Five ports of a robot arm are held by rings of radial screws. One part, the same for all five, has to hide the screws and keep out splashes.

- Datum: the port's seat, with z toward the next piece.
- The screws sit in a neck 112 mm across, from z = 0 to 8 mm. Their heads lie 0.3 mm below its surface, centred at z = 3.5.
- Below z = 0 the skin is 115 mm across, and the part should lie flush with it.
- At fixed ports the next piece has a shoulder at z = 9, which has to be sealed.
- At turning ports the next piece starts at z = 10.6 and turns; the part must not drag on it. A separate seal works behind it.
- It is fitted last, over finished pieces, and comes off for service.
- Grease, hands, 0 to 50 °C. 5,000 a year.

Fixed and turning ports differ only in where the next piece begins, so one lip can serve both. The outer face is 8.6 mm wide, and a thin lip reaches on to z = 9.5. At a fixed port the shoulder squeezes it by 0.5 mm; at a turning one it stops 1.1 mm short and only shields the gap.

The bore is moulded at 109 mm for a 112 mm neck, so the band grips without clips, and it can be rolled off to reach the screws. Of the 3 mm of grip, moulding can take about 0.7 mm, and at 50 °C the rubber outgrows the neck by about 0.5 mm more, so about 1.8 mm is left at worst. A bore of 111.5 mm would have only 0.5 mm to lose, and could come loose.

The step over the neck is only 1.5 mm deep, and the wall is moulded to match: 112 mm outside, and 9.6 mm high with the lip. Stretched on to the neck, the band comes to 115 mm across, flush with the skin, and 9.5 mm high. A wall of 1.75 mm would bring it to 115.5 mm, 0.25 mm proud of the skin.

NBR stands the grease of the seal behind it and stretches over the neighbouring pieces when fitted. Compression moulding suits a plain ring with a small lip, since the tool is simple. A fine groove, 0.3 mm deep, runs round the outside at z = 3.

CAD program (build123d, mm):

```python
"""Large joint band."""

from math import cos, radians, sin
from types import SimpleNamespace
from build123d import *

LARGE = SimpleNamespace(
    name="Large", r=57.5, belly=60, crown=57, top=154, edge=9, axis=78, port=68, blend=10,
    rim=(3, 37.5, 62), skirt=(21.5, 48.5, 66),  # edges of the light band behind the port's axis: far side, middle, port side
    squeeze=(2.1, 1.7, 1.5), rib=2.2,  # how far the cap presses the band's rib down there, and the rib's width
    panel=42, post_r=50, post_angles=(45, 135, 225, 315), m=3, notch=9,
    wall=3.5, arm_wall=5, cap_wall=2.5, port_screws=16, clock=180, cap_post=25,
    gear_size=25, gear_r=55, gear_bolt_r=51, gear_m=4, gear_screw=35, spline_r=42.5, cup_r=31.5,
    out_bolt_r=38.5, out_screw=22, spline_z=15, brim_z=37, gear_end=40, seat=44,
    bearing="6807", journal=35, bore=19, shaft=30, circlip=(28.6, 1.5), rings=(67, 91),
    bearing_spring=(46.6, 39.2, 0.8, 2.2, 200), clutch_spring=(67.6, 57, 0.7, 2.4, 130),  # outside, bore, sheet, working height, N
    stator=86, stator_length=34, stack=23, air_gap=54, rotor_bore=40, ledge=85, slot_r=52, slot_width=10,
    disc_r=34, eye_r=27.2, guide_r=22, stop_r=24, lug_r=41, lug_width=10, board_r=53.5, board_flat=41, teeth=56, grommet=(8, 5),
    guide_d=6, guide_hole=6.3, guide_m=5, guide_thread=5, guide_head=(9, 1.5), guide_nut=("ISO4035", 8, 2.5),
    spring_d=3.2, spring_wire=0.25, spring_coils=9.5, spring_pocket=3.5,
    solenoid=(16, 14, 30), solenoid_axis=7.9, plunger_d=5.5, coil_watts=5,  # width, depth and length of the frame
    stop_d=5, stop_collar=6, stop_shank=4.5, stop_head=(5.8, 0.7),
    sink_at=(-1, -45), sink=(12, 15), sink_screw=(0, 4), bridge_at=(0, -38.5), pad=(16, 24),  # the boss, and the pad under all six transistors
    rated=87, peak=157, speed=180)  # the driver's current sets the peak
SMALL = SimpleNamespace(
    name="Small", r=43, belly=44.7, crown=42, top=114.5, edge=6, axis=54.5, port=51.5, blend=6,
    rim=(3, 31, 50), skirt=(17, 37, 53),
    squeeze=(1.6, 1.3, 1.3), rib=1,
    panel=30, post_r=35.5, post_angles=(60, 180, 300), m=2.5, notch=8,
    wall=3, arm_wall=4, cap_wall=2, port_screws=8, clock=90, cap_post=10,
    gear_size=17, gear_r=40, gear_bolt_r=37, gear_m=3, gear_screw=30, spline_r=30, cup_r=21.7,
    out_bolt_r=27, out_screw=18, spline_z=12.5, brim_z=29.5, gear_end=32, seat=35,
    bearing="6805", journal=25, bore=14, shaft=25, circlip=(23.9, 1.2), rings=(46, 65),
    bearing_spring=(36.6, 30.6, 0.6, 1.8, 110), clutch_spring=(51.6, 43.5, 0.5, 2.4, 50),
    stator=65, stator_length=21, stack=12, air_gap=39.5, rotor_bore=28, ledge=63, slot_r=38, slot_width=8,
    disc_r=27, eye_r=21.5, guide_r=18, stop_r=19, lug_r=31, lug_width=6, board_r=38.5, board_flat=29, teeth=46, grommet=(7, 4),
    guide_d=4, guide_hole=4.2, guide_m=3, guide_thread=4, guide_head=(6, 1.3), guide_nut=("ISO4032", 5.5, 2.4),
    spring_d=2.6, spring_wire=0.2, spring_coils=12.5, spring_pocket=3,
    solenoid=(12, 11, 20), solenoid_axis=6.3, plunger_d=4, coil_watts=3,
    stop_d=4, stop_collar=5.2, stop_shank=3.5, stop_head=(4.6, 0.5),
    sink_at=(-5.5, -33), sink=(13, 9), sink_screw=(3.5, 0), bridge_at=(0.5, -22.5), pad=(16, 21),
    rated=24, peak=54, speed=225)
BAND, BAND_WALL = 9, 1.5
NECK, NECK_WALL, SHOULDER, SPIGOT_WALL = 8, 3, 2.5, 5.5
BAND_GRIP = 3  # on the diameter
DOWEL_Z = 5
BAND_LIP = 0.6  # as moulded; the stretch on the neck takes 0.1 off the band's height
GEAR_SCREWS, OUT_SCREWS = 12, 16
WEB = 6
BEARING_WIDTH = 7
BEARING_SECTION = 6
TUBE_BEAD = 1
GROOVE_DEPTH = 0.8
SEAT_RING = 2  # from each input bearing's outer face to the O-ring that keeps the gear's grease from passing its sliding seat
BULKHEAD_GAP = 0.5
RECESS = 4.4
DISC = 1.5
FRICTION = 0.5
THIN = 1
THICK = 1.5
GUIDE_LENGTH, STROKE = 6, 2
DISC_TOP = -FRICTION
ENGAGING_Z = DISC_TOP + GUIDE_LENGTH - STROKE - THICK
SPRING_ANGLE = 22.5
POCKET_DEPTH = 0.7
SPRING_Z = DISC_TOP - POCKET_DEPTH
RATCHET_Z = 7.8
PIVOT_Z = 7.3
LEVER_Z = 10.3
LUG_ANGLE = 20
GUIDE_ANGLE = 45
TAB_TIP = 2.5
CODE_Z = 12.3
BOARD = 1.6
CODE_HUB = 3
HUB_SCREW_Z = 15.2
HUB_SCREW_ANGLES = (150, 210)
SINK_GAP = 3.6
SPREADER = 2.5
SPREADER_HEAD = (4.7, 0.4)
ENCODER_Z = 15.5
BOARD_POST = 7
DRIVER_Z = ENCODER_Z + BOARD + BOARD_POST
SINK_Z = DRIVER_Z - SINK_GAP - SPREADER
TOP_Z = DRIVER_Z + BOARD + BOARD_POST
MODULE = 0.5
PINION_TEETH = 28
GEAR_Z = 26.5
GEAR_FACE = 3.5
SOLENOID_Z = 14
SOLENOID_GAP = 2.7
SOLENOID_HOLES = (17.5, 27.5)
PLUNGER_TAIL, PUSH_ROD = (3.4, 3), (2, 10)
ROD_TIP = LEVER_Z + THIN - SOLENOID_Z
LARGE.sockets = {"tube": (-38, -6), "port": (32, 12.5), "motor": (19, -38), "brake": (-16, 40), "counter": (-35, 16), "tube video": (22.5, -12), "port video": (28.5, -12)}
SMALL.sockets = {"tube": (-18, 20.5), "port": (23, 12), "motor": (23, -14.2), "brake": (-13, 29.5), "counter": (-26, -14), "tube video": (19.5, 21.5), "port video": (25, 21.5)}
LARGE.leads, LARGE.loop = {"tube": 58, "port": 46, "motor": 112, "brake": 32, "counter": 21, "tube video": 55, "port video": 55}, 52
SMALL.leads, SMALL.loop = {"tube": 42, "port": 34, "motor": 75, "brake": 22, "counter": 16, "tube video": 45, "port video": 40}, 44
LARGE.phase_wire, SMALL.phase_wire = ("AWG16 PTFE flex", 10.5), ("AWG22 PTFE flex", 4)  # the most that stays in one lead while a joint holds at rest; 13 and 5.5 A r.m.s. at peak torque
LARGE.shunt, SMALL.shunt = 3, 5  # milliohms; at a gain of 20 the drives read up to 27 and 16 A either way
LARGE.coil_amps, SMALL.coil_amps = 0.13, 0.08  # the solenoids are pulled in at 48 V for 0.1 s, then held at 30% duty
LARGE.coil_fuse, SMALL.coil_fuse = 0.16, 0.1
LARGE.contact_amps, SMALL.contact_amps = 13, 10  # the large motor's plug has high-current contacts
LARGE.bus, LARGE.port_bus, SMALL.bus, SMALL.port_bus = "trunk", "trunk", "wrist", "wrist feed"
for s in (LARGE, SMALL):
    s.neck_r = s.r - BAND_WALL
    s.spigot_r = s.neck_r - NECK_WALL
    s.way_r = s.spigot_r - SHOULDER
    s.race_r = s.journal / 2 + BEARING_SECTION
    s.lip = s.gear_end + 1.5
    s.rear_bearing = s.lip - s.bearing_spring[3] - BEARING_WIDTH
    s.front_ring_z, s.rear_ring_z = WEB - BEARING_WIDTH + SEAT_RING, s.rear_bearing + BEARING_WIDTH - SEAT_RING
    s.stator_z = s.seat + BULKHEAD_GAP
    s.stack_z = s.stator_z + (s.stator_length - s.stack) / 2
    s.bulkhead = s.stator_z + s.stator_length + BULKHEAD_GAP
    s.lead_z = (s.stack_z + s.stack + s.stator_z + s.stator_length) / 2
    s.gear_thread = s.spline_z + 1 + s.gear_screw - s.seat + 1
    s.lug_thread = s.ledge - s.bulkhead + 1.2
    s.tube_r = s.bore / 2 + 1.5
    s.gear_seat_r = s.tube_r - 0.3
    s.tube_end = s.ledge + GEAR_Z + GEAR_FACE + TUBE_BEAD
    s.code_seat_r = s.shaft / 2 - 1.5
    s.clutch_r = s.clutch_spring[0] / 2 + 0.4
    s.tip_r = s.stop_r + s.stop_d / 2 - 0.5
    s.code_r = s.tip_r + 0.5
    s.arm_y = s.tip_r + 1.5
    s.pivot_x = -s.tip_r - 3
    s.pivot_length = 2 * round(s.arm_y + 2.8)
    s.solenoid_y = s.arm_y + SOLENOID_GAP
    s.rod_y = s.solenoid_y + s.solenoid_axis
    s.tab = s.rod_y + TAB_TIP - s.arm_y - 2 * THIN
    s.tail_end = s.solenoid[2] + PLUNGER_TAIL[1]
    s.rod_length = s.solenoid[2] + PUSH_ROD[1]
    s.sensor_x = -MODULE * (s.teeth + PINION_TEETH) / 2
    s.free_skirt = [edge + more for edge, more in zip(s.skirt, s.squeeze)]  # the light band before the cap squeezes it
    s.header_at = (6 - s.post_r, 12)
    s.cap_seat = s.ledge + TOP_Z + THICK + s.cap_post


def broken(points):
    """A closed outline; a third number at a corner is its chamfer."""
    out = []
    for before, corner, after in zip([points[-1], *points], points, [*points[1:], points[0]]):
        here = Vector(*corner[:2])
        steps = [(Vector(*p[:2]) - here).normalized() * corner[2] for p in (before, after)] if len(corner) > 2 else [Vector()]
        out += [(round((here + step).X, 4), round((here + step).Y, 4)) for step in steps]
    return out


def section(*points):
    """The half section (r, z) of a round piece."""
    with BuildSketch(Plane.XZ) as sketch:
        with BuildLine():
            Polyline(*broken(points), close=True)
        make_face()
    return sketch.sketch


def polar(r, angle):
    return r * cos(radians(angle)), r * sin(radians(angle))


def circle_of(r, count, start=0):
    return [polar(r, start + k * 360 / count) for k in range(count)]


def radial(r, angle, z):
    """A place on a cylinder, with z pointing outward."""
    return Rot(Z=angle) * Pos(r, 0, z) * Rot(Y=90)


def spigot_dowel(s):
    return radial(s.spigot_r, 0, DOWEL_Z)


def gear_bolts(s):
    return circle_of(s.gear_bolt_r, GEAR_SCREWS, 180 / GEAR_SCREWS)


def out_bolts(s):
    return circle_of(s.out_bolt_r, OUT_SCREWS)


def lugs(s):
    return circle_of(s.lug_r, 4, LUG_ANGLE)


def guides(s):
    return circle_of(s.guide_r, 4, GUIDE_ANGLE)


def springs(s):
    return circle_of(s.guide_r, 4, SPRING_ANGLE)


def stop_pins(s):
    return circle_of(s.stop_r, 2, 90)


def sink_screws(s):
    return [tuple(Vector(s.sink_at) + Vector(s.sink_screw) * side)[:2] for side in (1, -1)]


def at(points, z):
    return [Pos(x, y, z) for x, y in points]


def hub_screws(s):
    return [radial(s.code_seat_r + CODE_HUB, angle, HUB_SCREW_Z - CODE_Z) for angle in HUB_SCREW_ANGLES]


def layout(s):
    """Every piece of one joint: what carries it, and its places in the joint's frame. Names in lower case take the size's name before them."""
    h, here, under = s.ledge, [Location()], Rot(X=180)
    plate = h + TOP_Z + THICK

    def on_posts(z):
        return [Rot(Z=angle) * Pos(s.post_r, 0, z) for angle in s.post_angles]

    return {
        "housing": ("case", here), "cap": ("case", here), "light band": ("case", here), "stator": ("case", here),
        "flexspline": ("case", here), "output bearing outer ring": ("case", here), "bearing plate": ("case", here),
        "circular spline": ("output", here), "output bearing inner ring": ("output", here), "cable tube": ("output", here),
        "output plate": ("output", [Rot(Z=s.clock)]), "Output dowel": ("output", [Rot(Z=s.clock) * spigot_dowel(s) * Pos(Z=-SPIGOT_WALL)]),
        "wave generator": ("rotor", here), "motor shaft": ("rotor", here), "rotor": ("rotor", here),
        "front bearing inner ring": ("rotor", [Pos(Z=WEB - BEARING_WIDTH)]), "front bearing outer ring": ("output", [Pos(Z=WEB - BEARING_WIDTH)]),
        "rear bearing inner ring": ("rotor", [Pos(Z=s.rear_bearing)]), "rear bearing outer ring": ("case", [Pos(Z=s.rear_bearing)]),
        "wave washer": ("case", [Pos(Z=s.rear_bearing + BEARING_WIDTH)]),
        "front O-ring": ("output", [Pos(Z=WEB - GROOVE_DEPTH / 2)]), "rear O-ring": ("case", [Pos(Z=s.gear_end + GROOVE_DEPTH / 2)]),
        "front seat O-ring": ("output", [Pos(Z=s.front_ring_z)]), "rear seat O-ring": ("case", [Pos(Z=s.rear_ring_z)]),
        "gear screw": ("case", [place * under for place in at(gear_bolts(s), s.spline_z + 1)]),
        "output screw": ("output", [place * under for place in at(out_bolts(s), 0)]),
        "gap seal": ("output", [Pos(Z=NECK)]),
        "clutch spring": ("case", [Pos(Z=h - RECESS)]),
        "brake disc": ("case", [Pos(Z=h + DISC_TOP - DISC)]), "friction ring": ("case", [Pos(Z=h + DISC_TOP)]), "preload plate": ("case", [Pos(Z=h)]),
        "brake screw": ("case", at(lugs(s), h + THIN)),
        "guide screw": ("case", at(guides(s), h + DISC_TOP)), "brake spring": ("case", at(springs(s), h + SPRING_Z)),
        "guide nut": ("case", [place * under for place in at(guides(s), h + DISC_TOP - DISC)]),
        "engaging plate": ("brake", [Pos(Z=h + ENGAGING_Z)]), "stop pin": ("brake", at(stop_pins(s), h + ENGAGING_Z)),
        "brake lever": ("lever", [Pos(Z=h)]), "pivot pin": ("case", [Pos(s.pivot_x, s.pivot_length / 2, h + PIVOT_Z) * Rot(X=90)]),
        "ratchet": ("rotor", [Pos(Z=h + RATCHET_Z)]), "circlip": ("rotor", [Pos(Z=h + RATCHET_Z + THICK + 0.05)]), "encoder disc": ("rotor", [Pos(Z=h + CODE_Z)]),
        "Hub screw": ("rotor", [Pos(Z=h + CODE_Z) * place for place in hub_screws(s)]),
        "heat spreader": ("case", [Pos(Z=h + SINK_Z)]), "Spreader screw": ("case", at(sink_screws(s), h + SINK_Z + SPREADER - SPREADER_HEAD[1])),
        "thermal pad": ("case", at([s.bridge_at], h + SINK_Z + SPREADER)),
        "encoder board": ("case", [Pos(Z=h + ENCODER_Z)]), "board standoff": ("case", on_posts(h + ENCODER_Z + BOARD) + on_posts(h + DRIVER_Z + BOARD)),
        "Stacking socket": ("case", at([s.header_at], h + ENCODER_Z + BOARD)),
        "driver board": ("case", [Pos(Z=h + DRIVER_Z)]), "Stacking header": ("case", at([s.header_at], h + DRIVER_Z)),
        "tube gear": ("output", [Pos(Z=h + GEAR_Z)]), "Pinion": ("pinion", [Pos(s.sensor_x, 0, h + GEAR_Z) * Rot(Z=180 / PINION_TEETH)]),
        "Turn encoder": ("case", [Pos(s.sensor_x, 0, plate)]), "Turn encoder shaft": ("pinion", [Pos(s.sensor_x, 0, plate) * Rot(Z=180 / PINION_TEETH)]),
        "Encoder nut": ("case", [Pos(s.sensor_x, 0, h + TOP_Z)]),
        "top plate": ("case", [Pos(Z=h + TOP_Z)]), "grommet": ("case", [Pos(Z=h + TOP_Z)]),
        "solenoid": ("case", [Pos(0, s.rod_y, h + SOLENOID_Z)]), "plunger": ("plunger", [Pos(0, s.rod_y, h + SOLENOID_Z)]),
        "push rod": ("plunger", [Pos(0, s.rod_y, h + SOLENOID_Z + ROD_TIP)]), "Rod nut": ("plunger", [Pos(0, s.rod_y, h + SOLENOID_Z + s.tail_end)]),
        "Solenoid screw": ("case", [Pos(0, s.solenoid_y - THICK, h + z) * Rot(X=90) for z in SOLENOID_HOLES]),
        "cap standoff": ("case", on_posts(plate)), "cap screw": ("case", on_posts(s.cap_seat + s.cap_wall))}


LARGE.layout, SMALL.layout = layout(LARGE), layout(SMALL)
s = LARGE

grip, outside = s.neck_r - BAND_GRIP / 2, s.r - BAND_GRIP / 2  # as moulded; the neck stretches the band flush with the skin
lip = [(outside - 0.3, BAND + BAND_LIP), (outside - 0.9, BAND + BAND_LIP)]  # it seals on an arm's shoulder, and shields a turning joint's seal
bead = [(outside, 2.7), (outside - 0.3, 3), (outside, 3.3)]
with BuildPart() as part:
    revolve(section((grip, 0), (outside, 0), *bead, (outside, BAND - 0.3), *lip, (grip, NECK)))

result = part.part
```
